- The plate that travels along a gantry's bridge and carries the lifting unit, its own drive and a cable shelf.
- Datum: rear face; x = 0 on the ram's centreline, h = 0 at the lifting unit's lower edge.
- Rear: four size 25 guide blocks at x = −15 and 235, h = 39 and 199, each with M6 on 35 x 35 mm.
- Drive: pinion, 70 mm diameter, on an axis at (235, 103); its plate takes six M8 at x = 185, 235 and 285, h = 26 and 180. The block that sets its mesh takes M6 at x = 195 and 275, h = 206; an oiling pinion's axle takes M8 at (155, 103).
- Front: two housing sides, 20 mm thick and 375 mm high, at x = ±113; the left is located by 8 mm dowels at h = 75 and 300. Two stop blocks at (±79, 315), each with a 10 mm dowel. Screws from behind: M8 at h = 25, 115, 260 and 350 for the left side and at 11, 260, 305 and 350 for the right; M10 at h = 292 and 338 for each stop block.
- Bridge beam: 50 mm behind the plate, from h = 19 to 219.
- Shelf: M8 at x = −90, −20 and 50, h = 271.
- Three M12 x 1 proximity switches at x = −25, 0 and 25, h = 330; a 4 mm oil line through (48, 304); a cable clip on each edge of the upper part, M5 at h = 270.5.
- Travel buffers wait at x = −175 and 335, h = 92, and must first touch 25 mm past the range; blow 16 kN.
- Hanging load: the ram with its 100 kg payload, 179 kg, 115 mm in front; the housing and the lifting drive add about 34 kg, 260 mm in front.
- 40 a year.

Many parts must sit true to each other on this plate, so it is milled from one piece of 6061. It weighs about 11 kg where steel would weigh 31, and every horizontal start accelerates it.

The outline follows the neighbours. A column 300 mm wide and 375 mm high backs the housing. A wing 240 mm high reaches to x = 310 for the drive and the right-hand blocks. The edges at x = −150 and 310 give the buffers their 25 mm. The inner corner has a 12 mm radius.

At 28 mm thickness the stop blocks' dowels sit 20 mm deep and still have a shoulder behind them. Screw heads are sunk on both faces.

Two 8 mm pins at h = 227 rest on the upper blocks and carry the plate at its height while it is screwed on. They don't keep it from tipping forward: with the left side and the stop blocks fitted, its weight acts about 43 mm in front, and the pins stand 208 mm above the lower blocks' bottom edge, so they would need a friction of 43 / 208 = 0.21 to stay on, more than oiled steel gives. Hold or sling the plate against the blocks until the first screws are in the upper ones. For the left housing side the lower dowel has a round seat and the upper one a slot, which takes up error in their spacing. An 86 mm bore passes the pinion.

CAD program (CadQuery, mm):

```python
"""Carriage plate, lying on its rear face: h runs along y, and the front is at z = 28."""

import math
import cadquery as cq

CLEAR = {6: 6.6, 8: 9, 10: 11}
SINK = {6: 11, 8: 15, 10: 18}
M5_PITCH, M5_CORE = 0.8, 4.2
LEAD_IN = 0.5
KNOCK_OUT = {8: 5, 10: 6.6}  # the hole behind a dowel's shoulder, which vents it and takes a drift
DOWEL_SLOT_RUN, DOWEL_SLOT_PLAY = 2, 0.04  # the room of a dowel in its slot, along y and across


def grid(xs, ys):
    return [(x, y) for x in xs for y in ys]


def pair(distance, middle=0):
    return [middle - distance / 2, middle + distance / 2]


def row(length, pitch, middle=0):
    count = round(length / pitch)
    return [middle + (k - (count - 1) / 2) * pitch for k in range(count)]


TUBE = 200
COLUMN_LENGTH = 1405
BASE_T = 20
CAP_T = 27
DOWEL_SEAT = 20
CAP_Z = BASE_T + COLUMN_LENGTH
RUNWAY_Z = CAP_Z + 2 * CAP_T
RUNWAY_TOP = RUNWAY_Z + TUBE
SIZE_30_TOTAL = 45  # profile rail 30, square block
SIZE_25_BLOCK_W, SIZE_25_TOTAL, SIZE_25_HOLES = 48, 40, 35  # profile rail 25, square block
GAUGE, RAIL_PAD_T, RAM_PAD_T = 160, 10, 8
DATUM_PIN = 8
DATUM_SEAT = 16
DATUM_GRIP = 0.02  # nothing shuts these pins in, so their seats are reamed under size
MODULE = 3
LEAD = 200
PITCH_R = LEAD / (2 * math.pi)
RACK = 29
RACK_BACK = -42
MESH = RACK - MODULE + PITCH_R  # pinion centre from the rack's back
PINION_OFF = RACK_BACK + MESH
SWITCH_D = 12
OVERRUN = 25
DROP_BUFFER_HEIGHT = 40
PLATE_T = 28
PINION_PASS = 86
DRIVE_W = 180
DRIVE_SLOTS = grid(row(150, 50), pair(154))
MESH_W = 18
MESH_GAP = 4
MESH_SCREWS = 80
SADDLE_Z = RUNWAY_TOP + RAIL_PAD_T + SIZE_30_TOTAL
FOOT_Z = SADDLE_Z + PLATE_T
BRIDGE_Z = FOOT_Z + CAP_T + TUBE / 2
Z_TRACKS = row(75, 25)
HOUSING_Z = 1770
HOUSING_H = 375
CARRIAGE_W, WING_X, WING_H = 300, 310, 240
Y_DRIVE_X, Y_BLOCKS, FELT_OFF = 235, (-15, 235), 80
RAM = 110
RAM_LENGTH = 1650
RAM_Z = 525
SIDE_T, SIDE_IN = 20, RAM / 2 + RAM_PAD_T + SIZE_25_TOTAL
SIDE_MID = SIDE_IN + SIDE_T / 2
SIDE_SCREWS, SIDE_DOWELS, SIDE_DOWEL_SEAT = (25, 115, 260, 350), (75, 300), 16
CLOSING_SCREWS = (11, 260, 305, 350)  # the right side has no dowels and goes on last: its rear screws are reached under and over the bridge
PLUG_T = 15
RAM_TOP = RAM_Z + RAM_LENGTH + PLUG_T
Z_STOP_X = 79
Z_STOP_H = 80
Z_STOP_SCREWS = pair(46)
Z_STOPS = grid(pair(2 * Z_STOP_X), [RAM_TOP - DROP_BUFFER_HEIGHT - OVERRUN - Z_STOP_H / 2 - HOUSING_Z])
Z_OIL_HOLE = (48, 304)
Z_SWITCH_H = 330
CHAIN_R = 85
CHAIN_H = 44
CHAIN_OUT = 2 * CHAIN_R + CHAIN_H
TRAY_T = 2
Y_TRAY_Z = 1727
TOW_BLOCK = 60
SHELF_T = 8
SHELF_Z = Y_TRAY_Z + TRAY_T + CHAIN_OUT + TOW_BLOCK
SHELF_SCREWS = row(210, 70, -20)
SHELF_SCREW_H = 38
CLIP_R = 11.5
CLIP_SCREW = 18
CLIP_DEPTH = 12
Y_RAIL_H = BRIDGE_Z - HOUSING_Z

FRONT = cq.Workplane("XY", origin=(0, 0, PLATE_T))
UNDER = cq.Workplane(cq.Plane((0, 0, 0), (-1, 0, 0), (0, 0, -1)))  # a plate's underside: x runs the other way
DRIVE = cq.Workplane(cq.Plane((Y_DRIVE_X, Y_RAIL_H - PINION_OFF, PLATE_T), (-1, 0, 0), (0, 0, 1)))  # the drive is turned by 180


def from_under(spots):
    return [(-x, y) for x, y in spots]


def mesh_y(width):
    return -(width / 2 + MESH_GAP + MESH_W / 2)


def dowel_hole(size, seat):
    """The cutter of a dowel's seat, with its lead-in, drill point and knock-out hole."""
    radius, vent = size / 2, KNOCK_OUT[round(size)] / 2
    shoulder = seat + 0.6 * (radius - vent)
    return (
        cq.Workplane("XZ")
        .polyline([(0, 0), (radius + LEAD_IN, 0), (radius, -LEAD_IN), (radius, -seat),
                   (vent, -shoulder), (vent, -PLATE_T), (0, -PLATE_T)])
        .close()
        .revolve(360, (0, 0), (0, 1))
        .val()
    )


BLOCK_SCREWS = [p for x, y in grid(Y_BLOCKS, pair(GAUGE, Y_RAIL_H))
                for p in grid(pair(SIZE_25_HOLES, x), pair(SIZE_25_HOLES, y))]
HOUSING_DOWELS = grid([-SIDE_MID], SIDE_DOWELS)
REAR_SCREWS, CLOSING_SPOTS = grid([SIDE_MID], SIDE_SCREWS), grid([-SIDE_MID], CLOSING_SCREWS)  # seen from behind
DATUM_SPOTS = grid(Y_BLOCKS, [Y_RAIL_H + GAUGE / 2 + (SIZE_25_BLOCK_W + DATUM_PIN) / 2])
EDGE_CLIPS = [cq.Plane((x, SHELF_Z + SHELF_T + CLIP_R - HOUSING_Z, PLATE_T / 2), (0, 0, -x), (x, 0, 0))
              for x in pair(CARRIAGE_W)]

half = CARRIAGE_W / 2
piece = (
    cq.Workplane("XY")
    .polyline([(-half, 0), (WING_X, 0), (WING_X, WING_H), (half, WING_H), (half, HOUSING_H), (-half, HOUSING_H)])
    .close()
    .extrude(PLATE_T)
    .edges("|Z and (<X or >X or >Y)")
    .fillet(3)
    .edges(cq.selectors.NearestToPointSelector((half, WING_H, PLATE_T / 2)))
    .fillet(12)
)

# screws of the blocks, the housing's sides and the stops
piece = (
    piece.copyWorkplane(FRONT)
    .pushPoints(BLOCK_SCREWS)
    .cboreHole(CLEAR[6], SINK[6], 10)
    .copyWorkplane(UNDER)
    .pushPoints(REAR_SCREWS + CLOSING_SPOTS)
    .cboreHole(CLEAR[8], SINK[8], 9)
    .pushPoints([(x, h + y) for x, h in Z_STOPS for y in Z_STOP_SCREWS])
    .cboreHole(CLEAR[10], SINK[10], 11)
)

# what the drive needs of the plate that carries it
piece = (
    piece.copyWorkplane(DRIVE)
    .pushPoints([(0, 0)])
    .hole(PINION_PASS)
    .pushPoints([*DRIVE_SLOTS, (FELT_OFF, 0)])
    .hole(8)
    .pushPoints(grid(pair(MESH_SCREWS), [mesh_y(DRIVE_W)]))
    .hole(6)
)

# a round seat and a slot for two dowels of the housing's side: the slot takes up the scatter of their distance
side_dowel = dowel_hole(8, SIDE_DOWEL_SEAT)
slot_w = 8 + DOWEL_SLOT_PLAY
mouth_w = slot_w + 2 * LEAD_IN
piece = (
    piece.copyWorkplane(FRONT)
    .pushPoints(HOUSING_DOWELS[:1])
    .cutEach(lambda loc: side_dowel.moved(loc), True)
    .pushPoints(HOUSING_DOWELS[1:])
    .slot2D(DOWEL_SLOT_RUN + slot_w, slot_w, 90)
    .cutBlind(-SIDE_DOWEL_SEAT)
    .pushPoints(HOUSING_DOWELS[1:])
    .slot2D(DOWEL_SLOT_RUN + mouth_w, mouth_w, 90)
    .cutBlind(-LEAD_IN, taper=45)
)

# dowels of the stops, and datum pins in the face that lies on the blocks
stop_dowel = dowel_hole(10, DOWEL_SEAT)
datum_pin = dowel_hole(DATUM_PIN - DATUM_GRIP, DATUM_SEAT)
piece = (
    piece.copyWorkplane(FRONT)
    .pushPoints(Z_STOPS)
    .cutEach(lambda loc: stop_dowel.moved(loc), True)
    .copyWorkplane(UNDER)
    .pushPoints(from_under(DATUM_SPOTS))
    .cutEach(lambda loc: datum_pin.moved(loc), True)
)

# shelf screws, switches and oil hole
piece = (
    piece.copyWorkplane(FRONT)
    .pushPoints(grid(SHELF_SCREWS, [SHELF_Z + SHELF_SCREW_H - HOUSING_Z]))
    .hole(8)
    .pushPoints(grid(Z_TRACKS, [Z_SWITCH_H]))
    .hole(SWITCH_D)
    .pushPoints([Z_OIL_HOLE])
    .hole(5)
)

# blind threads for the clips on the edges
for edge in EDGE_CLIPS:
    piece = (
        piece.copyWorkplane(cq.Workplane(edge))
        .pushPoints([(0, CLIP_SCREW)])
        .cboreHole(M5_CORE, 5, CLIP_DEPTH, CLIP_DEPTH + 3 * M5_PITCH)
    )

result = piece
```
